A single-board computer lives in a printed box on a laboratory dosing station, and the box needs its cover. The open end faces sideways. Its rim measures 153 x 77 mm outside with 9.5 mm corners.

Measured from the rim's middle, four blind holes 2.3 mm across and 14 mm deep stand at ±69 mm along and ±31 mm across, meant for 2.9 mm tapping screws 19 mm long. A small finger grip shares the screw at -69, +31.

Users want to see the computer's lamps without opening anything. A knock of up to 50 N can land on the cover. Splashes of salt solution come from outside; sealing isn't asked for. Two covers a year.

The lamps must show, so the lid is clear acrylic. A flat plate needs no tooling: the laser cuts the outline, 153 x 77 mm with 9.5 mm corners, flush with the rim all round.

It is 8 mm thick. A 50 N push in the middle, between screws 138 mm apart, gives 1,725 N mm / 821 mm³ = 2.1 MPa, so the thickness is more than strength asks. It does suit the screws: 19 mm less 8 mm leaves 11 mm of thread in the 14 mm holes, and somewhat less under the grip.

The laser cuts the four 3.4 mm screw holes along with the outline, as its cut is only some tenths of a millimetre wide at this thickness; they need no drilling and no jig. They clear the 2.9 mm screws by 0.25 mm all round, which allows for a printed box that isn't quite true.

CAD program (build123d, mm):

```python
"""Box lid."""

from build123d import *

CLEAR_M3 = 3.4
BOX_LENGTH = 150
BOX_WIDTH = 74
BOX_CORNER = 8
BOX_RIM = 1.5
LID_THICK = 8
LID_SCREWS = [(i * (BOX_LENGTH / 2 - 6), j * (BOX_WIDTH / 2 - 6)) for i in (-1, 1) for j in (-1, 1)]

with BuildPart() as lid:
    with BuildSketch():
        RectangleRounded(BOX_LENGTH + 2 * BOX_RIM, BOX_WIDTH + 2 * BOX_RIM, BOX_CORNER + BOX_RIM)
    extrude(amount=LID_THICK)
    with Locations(*LID_SCREWS):
        Hole(CLEAR_M3 / 2)

result = lid.part
```
